Design the pin on which a robot hand's thumb swivels; we need 100 a year. It goes in last, pushed down from above through parts already in place, and must come out upward for service.

Along its axis, from the thumb's hinge level (z 0), it passes:
- bushes of 4 mm bore, z 16.75 to 22.8 and -23.3 to -17.25, in arms whose outer faces are at z 23.2 and -23.5;
- the thumb bracket's two lugs, z 12.6 to 16.7 and -11 to -7, which turn with it. An M2 set screw enters the upper lug from the front at z 14.65;
- a worm wheel and a rope drum between the lugs, which turn freely on it;
- a second worm wheel, z -17.2 to -11, which is pinned to the lower lug.

The free wheel pushes sideways with up to 225 N at z -1, the pinned one with as much at z -15.3, and the rope with 210 N at z 7.3. Nothing may stand out beyond the arms. Greased, indoors.

A plain ground pin does the job, because every part on it has a 4 mm bore or close to it. It is 3.96 mm in diameter, which leaves 0.04 mm to run and to slide out, and 46.3 mm long, so each end stays 0.2 mm inside the arms.

The lugs hang on the shaft, so only the bushes hold it. With all three side loads taken in the same direction, and the shaft held at the middle of each bush, the bending moment is about 4.1 N m, or 4,090 / 6.1 = 670 MPa. Hardened and tempered 42CrMo4, which yields at about 900 MPa, bears that with a third in hand, and its ground surface suits the bronze and the turning drum.

The lower end has a cone 2 mm long that narrows to about 2.2 mm. It draws the loose drum and wheel into line as the shaft goes down. A flat 3.5 mm long in the upper lug, cut 0.38 mm deep, takes the set screw. The screw then holds the shaft both ways, and its mark can't raise a burr that jams the shaft on its way out.

CAD program (FreeCAD, mm):

```python
"""Swivel shaft."""

import FreeCAD as App
import Part
from FreeCAD import Vector

SHAFT, SHAFT_PLAY = 4, 0.04
UPPER_LUG = (12.6, 16.7)
LOWER_ARM = (-23.5, -20.3)
UPPER_ARM = (19.8, 23.2)


def turned(profile):
    """Revolves (r, z) corners about z."""
    points = [Vector(r, 0, z) for r, z in profile]
    face = Part.Face(Part.makePolygon(points + points[:1]))
    return face.revolve(Vector(0, 0, 0), Vector(0, 0, 1), 360)


SHAFT_R, SHAFT_ENDS = (SHAFT - SHAFT_PLAY) / 2, (LOWER_ARM[0] + 0.2, UPPER_ARM[1] - 0.2)
SWIVEL_SHAFT = [(0, SHAFT_ENDS[0]), (SHAFT_R - 0.9, SHAFT_ENDS[0]), (SHAFT_R, SHAFT_ENDS[0] + 2),  # its cone draws the drum into line
                (SHAFT_R, SHAFT_ENDS[1] - 0.3), (SHAFT_R - 0.3, SHAFT_ENDS[1]), (0, SHAFT_ENDS[1])]
SWIVEL_FLAT = 1.6

shaft = turned(SWIVEL_SHAFT)
flat_start, flat_end = UPPER_LUG[0] + 0.3, UPPER_LUG[1] - 0.3
shaft = shaft.cut(Part.makeBox(10, 5 - SWIVEL_FLAT, flat_end - flat_start, Vector(-5, -5, flat_start)))  # flat for the set screw

result = shaft
Part.show(result)
```
